The rear end of a servo motor needs a piece that holds the rear bearing, houses the encoder and carries both connectors. From the joint with the housing (81 mm bore, M4 threads at (±40.6, 23.5) and (±23.5, -40.6)), the 35 x 11 bearing runs from -4.5 to +6.5 mm. It must slide against a 36 mm wave spring, 1.5 high, of 86 N, and brings 253 N radially. Two connectors with 27 mm square bases, M3 screws on a 22 mm square and 19.4 mm necks stand 45.3 above the shaft, 19.8 either side, at 17.5 mm. The encoder's feet rest at 19.5 mm on a 23 mm radius, with two M3 screws, at 45 degrees to the upper left and lower right seen from behind. Stator sockets, together 31 x 6.4 mm, pass through 27.3 below the shaft, centred 1.75 to its right seen from behind. The outside is painted, but an M4 earth screw and the connectors' bases, which earth their shells, need bare metal. The cover's joint is at 34.5 mm; it has a 75.7 mm pilot, 4 long, and M3 screws at (±30, 35) and (±37.2, -21). All joints are sealed, and 10,000 are made yearly.

So many bosses, holes and a room for the encoder in one piece call for die casting; I use A380, with a slide for the holes under the connectors.

- The spigot and bearing seat are turned in one clamping, so that the bearing runs true to the housing.
- The seat has 0.02 mm of play and an O-ring groove: the ring can slide with heat but doesn't creep round. A recess of 36.4 mm behind it keeps the spring captive.
- The hub is 42 mm outside, which leaves a little over 3 mm round the bearing; the O-ring groove lies within the end wall.
- The room behind is about 75 mm across, with two bosses for the encoder and a third for the earth screw, 9.5 mm high, with its top 13 mm behind the joint. This boss and the pad under the connectors are kept free of paint.
- A window of 33.4 x 9 mm, drafted 5 degrees, passes the sockets.
- The connector block and the lower corners are thick, so cored holes and pockets thin them.
- Holes for the connectors' and the cover's M3 threads are cast as leads for the drill.

The model, in CadQuery:

```python
"""Rear end shield. z = 0 is the joint with the housing; z points to the rear and y to the connectors.

REAR_BEARING_AT and SWIVEL_AT count from the motor's mounting face, which lies REAR_AT in front of the joint.
"""

import cadquery as cq
from math import cos, radians, sin, tan

STOCK = 0.5  # on the castings' machined faces
LEAD_IN = 0.5
GLAND_DEPTH = 1.15
GLAND_WIDTH = 2.0
FLANGE = 89.4
FLANGE_T = 9.9
TIE_NEAR = 23.5
REAR_TIE_FAR = 40.6
TIE_HOLE = 4.5
REAR_SCREWS = [(REAR_TIE_FAR, TIE_NEAR), (-REAR_TIE_FAR, TIE_NEAR), (-TIE_NEAR, -REAR_TIE_FAR), (TIE_NEAR, -REAR_TIE_FAR)]
REAR_BEARING, REAR_BEARING_AT = (15, 35, 11), 105
SEAT_PLAY = 0.02  # the bearing's outer ring slides in its seat, and an O-ring keeps it from creeping
WAVE_RECESS_D = 36.4
WAVE_H = 1.5
BODY, BODY_L, RELIEF, RELIEF_R = 88.6, 99.6, 28.3, 7
FLUTE_FROM, FLUTE_APEX, FLUTE_TO, FLUTE_DEPTH = 9.7, 15.3, 18.7, 3
REAR_SPIGOT_D = 81
SPIGOT_L = 5
SPIGOT_PLAY = 0.04
REAR_AT = FLANGE_T + BODY_L
REAR_L, EAR_T, PAD_H = 34.5, 3.5, 45.3
CAVITY_D, SPIGOT_BORE, REAR_WALL, REAR_HUB_D, REAR_HUB_H, REAR_BORE = 76, 75, 3.5, 42, 10.5, 16
REAR_HUB_FRONT, REAR_SEAT_FLOOR = REAR_BEARING_AT - LEAD_IN - REAR_AT, REAR_BEARING_AT + REAR_BEARING[2] + WAVE_H - REAR_AT
REAR_GLAND_AT = REAR_BEARING_AT + (REAR_BEARING[2] - GLAND_WIDTH) / 2 - REAR_AT
BOSS_H = 19.5
EARTH_H = 13
EARTH_AT = (22.5, 9.5)
WINDOW, WINDOW_R, WINDOW_AT, WINDOW_DRAFT = (33.4, 9), 1.5, (1.5, -27.3), 5  # for the stator's two sockets
NECK_HOLE = 20
KEEL_CORE, EAR_CORE, BLOCK_CORE = (39, -22), (33.6, 26.4), (31.4, 29)  # cored holes that thin the corners
BLOCK_POCKET = [(12.5, 39.8, 1), (20.4, 36.4, 20), (27.7, 31, 0.9), (27.7, 42.8, 1), (12.5, 42.8, 1)]
BASE_TAP, FLEXURE_TAP, EARTH_TAP, COVER_TAP = (5.8, 6.6), (7, 8.5), (8.5, 10.5), (7.5, 9)  # depths of thread and hole
COVER_PILOT_D = 75.7
COVER_PILOT_L = 4
COVER_GLAND_D = COVER_PILOT_D + 2 * GLAND_WIDTH  # the O-ring lies round the pilot and is squeezed lengthwise, so that it doesn't hold the cover
COVER_SCREWS = [(30, 35), (-30, 35), (-37.2, -21), (37.2, -21)]
FLEXURE_R = 23
FLEXURE_TURN = 135
SWIVEL_X, SWIVEL_AT = 19.8, 127
BASE_SCREW = 11


def polar(r, angle):
    return r * cos(radians(angle)), r * sin(radians(angle))


def figure(corners):
    """A closed sketch through corners (u, v) or (u, v, radius)."""
    sketch = cq.Sketch().face(cq.Wire.makePolygon([cq.Vector(c[0], c[1], 0) for c in corners], close=True))
    for u, v, radius in (c for c in corners if len(c) == 3):
        sketch = sketch.reset().vertices(cq.NearestToPointSelector((u, v, 0))).fillet(radius)
    return sketch.reset()


def turned(corners):
    """Half a section (r, z), revolved about z."""
    return cq.Workplane("XZ").placeSketch(figure(corners)).revolve(360, (0, 0, 0), (0, 1, 0))


def lofted(front, back, z, length):
    """A straight-sided body from the outline front at z to the outline back."""
    return (
        cq.Workplane(origin=(0, 0, z))
        .placeSketch(figure(front), figure(back).moved(cq.Location((0, 0, length))))
        .loft(ruled=True)
    )


def copies(tool, plane, points):
    return plane.pushPoints(points).eachpoint(lambda loc: tool.moved(loc), True)


def cones(plane, points, r, end_r, length):
    """Cones that start with radius r at points on the plane; a negative length goes down."""
    return copies(cq.Solid.makeCone(r, end_r, abs(length), dir=cq.Vector(0, 0, length)), plane, points)


def level(z):
    return cq.Workplane("XY", origin=(0, 0, z))


def both_sides(half):
    return [*half, *[(-c[0], *c[1:]) for c in reversed(half)]]


def both_halves(half):
    return [*half, *[(c[0], -c[1], *c[2:]) for c in reversed(half)]]


def spigot(d, root, way):
    """The turned outline (r, z) of a spigot with its O-ring groove, from its root to its lead-in."""
    r, floor, land = (d - SPIGOT_PLAY) / 2, d / 2 - GLAND_DEPTH, (SPIGOT_L - GLAND_WIDTH) / 2
    steps = [(r, 0), (r, land), (floor, land), (floor, land + GLAND_WIDTH), (r, land + GLAND_WIDTH), (r, SPIGOT_L - LEAD_IN), (r - LEAD_IN, SPIGOT_L)]
    return [(radius, root + way * z) for radius, z in steps]


def tapped(thread, thread_depth, depth):
    """A blind hole, going down from z = 0 to the drill's point; the thread stands at its major diameter."""
    core = {3: 2.5, 4: 3.3, 5: 4.2}[thread]
    return turned([(0, 0), (thread / 2, 0), (thread / 2, -thread_depth), (core / 2, -thread_depth),
                   (core / 2, -depth), (0, -depth - core / 2 / tan(radians(70)))]).val()


def body_outline(inset=0.0):
    half, relief = BODY / 2 - inset, RELIEF - inset
    return both_sides(both_halves([(relief, half, 1.5), (relief, relief, RELIEF_R), (half, relief, 1.5), (half, FLUTE_TO, 1), (half - FLUTE_DEPTH, FLUTE_APEX, 1), (half, FLUTE_FROM, 2)]))


REAR_FRONT = [(36.5, 46, 1.5), (36.5, 19.4, 4.4), (44.3, 19.4, 2), (44.3, 16.8), (43.4, 13.5), (44.3, 10),
              (44.3, -10), (43.4, -13.5), (44.3, -16.8), (44.3, -27.4, 1.5), (33.5, -27.4, 4), (19.3, -39.2, 1.5), (19.3, -43, 1.5)]
REAR_BACK = [(35.3, 45.5, 1.5), (35.3, 18.4, 4.4), (42.9, 18.4, 2.5), (42.9, 14.5), (42.8, 13.5), (42.9, 12.5),
             (42.9, -12.5), (42.8, -13.5), (42.9, -14.5), (42.9, -25.4, 2.5), (33.3, -25.4, 4), (18, -38.5, 1.5), (18, -41.4, 1.5)]
SWIVELS = [(SWIVEL_X, 0), (-SWIVEL_X, 0)]
BASE_SCREWS = [(x + dx, dy) for x, _ in SWIVELS for dx in (-BASE_SCREW, BASE_SCREW) for dy in (-BASE_SCREW, BASE_SCREW)]
FLEXURE_SCREWS = [polar(FLEXURE_R, FLEXURE_TURN + turn) for turn in (0, 180)]


def pad(above=0):
    """The plane of the connectors' pad, facing outwards, with its origin midway between the swivels."""
    return cq.Workplane(cq.Plane((0, PAD_H + above, SWIVEL_AT - REAR_AT), (1, 0, 0), (0, 1, 0)))


def rear_cavity():
    """The encoder's room, round the bearing hub and the bosses."""
    return (
        turned([(0, REAR_HUB_H), (REAR_HUB_D / 2 - 0.5, REAR_HUB_H, 1.5), (REAR_HUB_D / 2, REAR_WALL, 1.5), (CAVITY_D / 2 - 1.2, REAR_WALL, 1),
                (CAVITY_D / 2 - 0.3, REAR_L + STOCK), (0, REAR_L + STOCK)])
        .cut(cones(level(0), FLEXURE_SCREWS, 4.3, 3.5, BOSS_H))
        .cut(cones(level(0), [EARTH_AT], 4 + EARTH_H * tan(radians(2.5)), 4, EARTH_H))
    )


def rear_window():
    outline = cq.Sketch().rect(*WINDOW).vertices().fillet(WINDOW_R).reset()
    return (
        cq.Workplane("XY", origin=(*WINDOW_AT, -STOCK))
        .placeSketch(outline)
        .extrude(REAR_WALL + STOCK, taper=WINDOW_DRAFT)
    )


def rear_casting():
    seat = REAR_BEARING[1] / 2
    pocket = level(-STOCK).placeSketch(figure(BLOCK_POCKET)).extrude(6.4, taper=4)
    return (
        lofted(both_sides(REAR_FRONT), both_sides(REAR_BACK), -STOCK, REAR_L + 2 * STOCK)
        .union(lofted(body_outline(0.15), body_outline(0.35), -STOCK, EAR_T + STOCK))
        # spigot and the front of the bearing hub
        .union(turned([(SPIGOT_BORE / 2 - 2, 0), (SPIGOT_BORE / 2 - 2, -STOCK), (SPIGOT_BORE / 2 - 0.4, -STOCK, 0.8), (SPIGOT_BORE / 2, -SPIGOT_L),
                       (REAR_SPIGOT_D / 2 + 0.3, -SPIGOT_L), (REAR_SPIGOT_D / 2 + 0.6, 0)]))
        .union(turned([(0, 0), (0, REAR_HUB_FRONT), (REAR_HUB_D / 2 - 0.3, REAR_HUB_FRONT), (REAR_HUB_D / 2, -STOCK, 0.8), (REAR_HUB_D / 2 + 1.2, -STOCK), (REAR_HUB_D / 2 + 1.2, 0)]))
        .cut(rear_cavity())
        .cut(turned([(0, REAR_HUB_FRONT), (seat - 0.3, REAR_HUB_FRONT), (seat - 0.9, REAR_SEAT_FLOOR - STOCK, 0.8), (REAR_BORE / 2 + 0.3, REAR_SEAT_FLOOR - STOCK),
                     (REAR_BORE / 2, REAR_HUB_H), (0, REAR_HUB_H)]))
        .cut(cones(pad(2), SWIVELS, NECK_HOLE / 2, NECK_HOLE / 2 - 0.8, -26.5))
        .cut(cones(pad(2), BASE_SCREWS, 1.35, 1.05, -8))  # leads for the tap drill
        .cut(rear_window())
        .cut(cones(level(-STOCK), both_sides([KEEL_CORE]), 2.9, 2.1, 22))
        .cut(cones(level(-STOCK), both_sides([EAR_CORE]), 1.55, 1.15, 8.5))
        .cut(pocket)
        .cut(pocket.mirror("YZ"))
        .cut(cones(level(REAR_L + STOCK), both_sides([BLOCK_CORE]), 2, 1.6, -9))
        .cut(cones(level(REAR_L + STOCK), COVER_SCREWS, 1.25, 1.05, -7))  # leads for the tap drill
    )


seat, swing = (REAR_BEARING[1] + SEAT_PLAY) / 2, FLANGE
pilot_end, gland = REAR_L - COVER_PILOT_L - 0.5, REAR_L - GLAND_DEPTH
shield = (
    rear_casting()
    .cut(turned([(swing, 0), *spigot(REAR_SPIGOT_D, 0, -1), (swing, -SPIGOT_L - 3)]))
    .cut(turned([(0, REAR_HUB_FRONT), (seat + LEAD_IN, REAR_HUB_FRONT), (seat, REAR_HUB_FRONT + LEAD_IN), (seat, REAR_SEAT_FLOOR), (0, REAR_SEAT_FLOOR)]))
    .cut(level(REAR_GLAND_AT).circle(seat + GLAND_DEPTH).extrude(GLAND_WIDTH))
    .cut(level(REAR_SEAT_FLOOR).circle(WAVE_RECESS_D / 2).extrude(-GLAND_WIDTH))
    # back face, the seat of the cover's pilot and the recess for its O-ring
    .cut(turned([(0, pilot_end), (CAVITY_D / 2, pilot_end), (CAVITY_D / 2, gland), (COVER_GLAND_D / 2, gland), (COVER_GLAND_D / 2, REAR_L - 0.3), (COVER_GLAND_D / 2 + 0.3, REAR_L),
                 (swing, REAR_L), (swing, REAR_L + 3), (0, REAR_L + 3)]))
    .cut(pad().rect(2 * swing, 2 * swing).extrude(5))
    .cut(level(-EAR_T - 0.5).pushPoints(REAR_SCREWS).circle(TIE_HOLE / 2).extrude(2 * EAR_T + 1))
    .cut(copies(tapped(3, *BASE_TAP), pad(), BASE_SCREWS))
    .cut(copies(tapped(3, *FLEXURE_TAP), level(BOSS_H), FLEXURE_SCREWS))
    .cut(copies(tapped(4, *EARTH_TAP), level(EARTH_H), [EARTH_AT]))
    .cut(copies(tapped(3, *COVER_TAP), level(REAR_L), COVER_SCREWS))
)

result = shield
```
